- Sits inside the 1 mm steel rear cover of a light panel and takes the pull of two mounting bolts, so that the cover doesn't bow.
- Datum: the middle between the bolts. They are M6, at x = ±75 mm, and come in from outside through 7 mm holes.
- On the same line the cover is screwed to the case at x = ±143. The case's flanges start at x = ±138.
- Room: 30 mm across, between a fan and a driver, and 35 mm deep.
- Load: up to 320 N of pull per bolt.
- Two in each panel, 8,000 a year.

Each bolt pulls 68 mm away from the nearest cover screw, which makes 320 x 68 = 21.8 N m. A 100 mm wide strip of the cover alone would see about 1,300 N/mm². So the bar must be deep, not thick.

I choose steel channel, 20 x 20 x 1.5 mm in S235. Its web lies on the cover, where it can be spot welded, and its legs stand inward. At the bolt holes about 250 mm³ remain, for 87 N/mm².

The bar is 274 mm long. It ends 1 mm short of the case's flanges and 6 mm from the screws, so the thin sheet has little left to span. Across, it keeps 5 mm from fan and driver.

The bolts need threads that 1.5 mm can't give. Two 8.7 mm holes take self-clinching M6 nuts, which fit between the legs.

The part in FreeCAD (millimetres):

```python
"""Mounting bar. A channel inside the cover, which takes the panel bolts' pull out to the screws at its edges."""

import FreeCAD as App
import Part
from FreeCAD import Vector

CLINCH = {3: (4.2, 6.3, 1.5), 6: (8.7, 11, 4)}  # self-clinching nuts by thread: hole, body, height
MOUNT_X = 75
BAR = 20
BAR_WALL = 1.5
BAR_L = 274

channel = Part.makeBox(
    BAR_L, BAR - 2 * BAR_WALL, BAR, Vector(-BAR_L / 2, -BAR / 2 + BAR_WALL, BAR_WALL)
)

bar = Part.makeBox(BAR_L, BAR, BAR, Vector(-BAR_L / 2, -BAR / 2, 0)).cut(channel)
for x in (-MOUNT_X, MOUNT_X):
    bar = bar.cut(Part.makeCylinder(CLINCH[6][0] / 2, BAR, Vector(x, 0, 0)))

result = bar
Part.show(result)
```
